The hose feeder is a box whose two ends are this part. It ties the side plates together and carries the hose nipple; at the front, the whole 10 kg feeder hangs on that nipple.

Datums: hose axis, and the block's inner face. Side plates stand on both sides with their inner faces 20 mm from the axis, and run 15.8 mm past your inner face. The lower pair, 12 mm thick, is fixed to you. The upper pair, 11.8 mm thick, must slide up by 11 mm and lift out. The nipple has an M30 × 1.5 stud, 18 mm long, on the axis. Two M4 latch screws enter the outer face 42 and 54 mm above it. The hood is 90 mm wide; its 1.5 mm tab lies on your top and ends 100 mm above the axis. The feeder's underside is 84 mm below it. Feed force: 620 N. We need 80 a year.

Two slots do most of the work. Each is 12.2 mm wide and 16 mm deep and runs the full height. The fixed plates sit in its lower part, and the sliding ones have 0.4 mm of play above them and lift out at the open top. Both pairs are lined up by the same cut.

The block is milled from 6061, 90 mm wide and 24 mm thick. That leaves 8 mm behind the slots and 13 mm outside them, and the nipple's 18 mm stud finds full depth in the solid middle. The top stops at 98.5 mm, so the hood's tab ends at 100.

Two countersunk M6 screws a side go through the outer wall into the lower plates, 63 and 27 mm below the axis, with their heads flush. The 620 N acts on the axis, above all four screws, so they don't share it evenly. Each side takes 310 N: its upper screw gets 310 × 63 / 36 = 543 N, and its lower one 233 N the other way. The feeder's weight adds less than 200 N. Even 750 N is only 37 MPa in the 20 mm² of an M6, which a stainless screw carries with ease. The upper plates get none, as they must move.

The part is symmetrical, so one block serves both ends.

CAD program (CadQuery, mm):

```python
"""Head block. Its inner face lies on x = 0."""

import math
import cadquery as cq

PITCH = {3: 0.5, 4: 0.7, 5: 0.8, 6: 1, 8: 1.25, 10: 1.5, 12: 1.75}
CLEAR = {3: 3.4, 4: 4.5, 5: 5.5, 6: 6.6, 8: 9, 10: 11}
SUNK_HEAD = 2.24  # ISO 10642: head over thread
FEED_HALF = 136
FEED_W = 90
FEED_Z = (-84, 100)
HEAD_T = 24
HEAD_SLOT = 16
HOOD_T = 1.5
HEAD_IN = FEED_HALF - HEAD_T
SIDE_Y = (20, 32)
SIDE_SCREWS = (-63, -27)
SIDE_SCREW_X = 122
SIDE_SCREW_HOLE = 28
NIPPLE_STUD = (30, 18)
LATCH_Z = 76
LATCH_SCREWS = (-34, -22)


def tap(body, m, depth, spots):
    """A blind thread, with the tap drill two pitches deeper."""
    pitch = PITCH[m]
    drill = math.ceil(10 * (m - pitch) - 0.01) / 10
    face = cq.Workplane("YZ", origin=(HEAD_T, 0, 0))
    thread = face.pushPoints(spots).circle(m / 2).extrude(-depth)
    core = face.pushPoints(spots).circle(drill / 2).extrude(-(depth + 2 * pitch))
    return body.cut(thread).cut(core)


head = (
    cq.Workplane("XY", origin=(0, 0, FEED_Z[0]))
    .box(HEAD_T, FEED_W, FEED_Z[1] - HOOD_T - FEED_Z[0], centered=(False, True, False))
    .edges("|X")
    .fillet(4)
)

slot_y = (SIDE_Y[0] - 0.2 + SIDE_Y[1]) / 2
slots = (
    cq.Workplane("XY", origin=(0, 0, FEED_Z[0]))
    .pushPoints([(HEAD_SLOT / 2, s * slot_y) for s in (-1, 1)])
    .rect(HEAD_SLOT, SIDE_Y[1] - SIDE_Y[0] + 0.2)
    .extrude(FEED_Z[1] - FEED_Z[0])
)
head = head.cut(slots)

sunk_r = SUNK_HEAD * 6 / 2
clear_r = CLEAR[6] / 2
for z in SIDE_SCREWS:
    screw = (
        cq.Workplane("XY", origin=(SIDE_SCREW_X - HEAD_IN, FEED_W / 2, z))
        .polyline([
            (0, 0),
            (sunk_r, 0),
            (clear_r, clear_r - sunk_r),
            (clear_r, -SIDE_SCREW_HOLE),
            (0, -SIDE_SCREW_HOLE - 2),
        ])
        .close()
        .revolve(360, (0, 0, 0), (0, 1, 0))
    )
    head = head.cut(screw).cut(screw.mirror("XZ"))

head = head.cut(cq.Workplane("YZ").circle(NIPPLE_STUD[0] / 2).extrude(HEAD_T))
head = tap(head, 4, 11, [(0, LATCH_Z + z) for z in LATCH_SCREWS])

result = head
```
